- Guards three motor leads along the top of a drone's arm against grass, straps and hands.
- Leads: 2.1 mm across, side by side at 2.3 mm pitch, already soldered at one end and joined to the motor at the other. They must come out without soldering.
- The arm's top is flat and 11.5 mm wide. Straight free length is 85 mm on the front arms and 111 mm on the rear ones.
- Propeller blades pass overhead; stay below 12 mm.
- Must add next to no mass.
- One length for every arm, 4,000 a year.

Because the leads are fixed at both ends, a closed tube can't be threaded on. This is a flat tube with a slit along one side, the same section throughout, so it is simply sawn from a polycarbonate profile.

Inside it measures 7.8 x 2.4 mm. The three leads need 2 x 2.3 + 2.1 = 6.7 mm by 2.1 mm. With 0.6 mm walls the outside is 9 x 3.6 mm, which leaves 1.25 mm of arm on each side.

The slit is 0.5 mm high, much less than a lead. The upper wall springs up to let each one in, then closes over it. Polycarbonate stands that bending where a brittle plastic would crack. The flat underside gives a full-width face for adhesive tape, so the arm needs no holes. At 64 mm long it fits the shorter front arm with room for the leads to bend at both ends.

The model, in build123d:

```python
"""Lead channel."""

from build123d import *

CHANNEL_L, CHANNEL_W, CHANNEL_H, CHANNEL_WALL = 64, 9, 3.6, 0.6


def outline(points, radius=0.0, plane=Plane.XY):
    """A closed outline through points (x, y) or (x, y, corner radius)."""
    if sum(a[0] * b[1] - a[1] * b[0] for a, b in zip(points, points[1:] + points[:1])) < 0:
        points = points[::-1]
    corners = [(Vector(x, y), own[0] if own else radius) for x, y, *own in points]
    with BuildSketch() as sketch:
        Polygon(*[p for p, _ in corners], align=None)
        for r in sorted({r for _, r in corners if r}):
            fillet([v for v in sketch.vertices() if any(own == r and (Vector(v) - p).length < 1e-6 for p, own in corners)], r)
    return plane * sketch.face()


def channel_section():
    """A flat tube, slit along one side so that the leads slip in."""
    w, h, t = CHANNEL_W / 2, CHANNEL_H, CHANNEL_WALL
    return [(-w, 0, 0.6), (w, 0), (w, t), (t - w, t), (t - w, h - t, 0.6), (w - t, h - t, 0.6), (w - t, t + 0.5), (w, t + 0.5), (w, h, 1.2), (-w, h, 1.2)]


with BuildPart() as channel:
    extrude(outline(channel_section(), plane=Plane.YZ), CHANNEL_L)

result = channel.part
```
